When power fails, a spring pushes this part up into the path of a spinning steel star, and so stops a robot's joint. Heights are from the mouth of its guide.
- Guide: 7 mm bore in cast aluminium, 10.3 mm deep, closed below.
- Rest: top level with the mouth. Working stroke: 3 mm up.
- Star: its arms pass from 0.8 to 2.32 mm and strike sideways with up to 1.9 kN.
- Spring: 4.5 mm outside, 13.5 mm free length, 0.306 N/mm. It should push with 1.6 N at rest and still 0.7 N when raised.
- A solenoid's 2 mm rod rests on the centre of the top and holds the part down; it rises too, with 1 g.
- The full stroke must take less than 3.8 ms, the time between two arms.
- 18,000 a year.

Two needs conflict: the pin has to take a hard blow, and be light enough to rise between two arms.

I make it a cup, 6.95 mm across and 9.5 mm long, with a 4.8 mm bore 7.5 mm deep. The spring sits inside at 8.3 mm, which gives its 1.6 N. The pin weighs 1.7 g; with the rod and 306 N/m it rises 3 mm in 3.4 ms. A solid pin of 2.8 g would need 4.0 ms and miss the gap.

Trapped air would slow it, so a 1.2 mm vent goes through the top. It lies 1.7 mm off centre, where the rod does not cover it.

Raised, 6.5 mm stays in the guide. At the mouth the tube has 19.8 mm² and sees about 190 MPa in shear and 116 MPa in bending. Turned from 42CrMo4 and hardened to 45 HRC, it bears that easily and resists dents from the arms. The outside is ground after hardening, so it slides freely.

CAD program (FreeCAD, mm):

```python
"""Brake pin."""

import FreeCAD as App
import Part
from FreeCAD import Vector

PIN_D, PIN_L, PIN_BORE, PIN_CUP, VENT_D, VENT_R = 7, 9.5, 4.8, 7.5, 1.2, 1.7  # brake pin, a vented cup over its spring

piece = Part.makeCylinder((PIN_D - 0.05) / 2, PIN_L, Vector(0, 0, -PIN_L))
piece = piece.makeChamfer(0.15, [e for e in piece.Edges if isinstance(e.Curve, Part.Circle)])
piece = piece.cut(Part.makeCylinder(PIN_BORE / 2, PIN_CUP, Vector(0, 0, -PIN_L)))
piece = piece.cut(Part.makeCylinder(VENT_D / 2, PIN_L + 1, Vector(VENT_R, 0, -PIN_L)))

result = piece
Part.show(result)
```
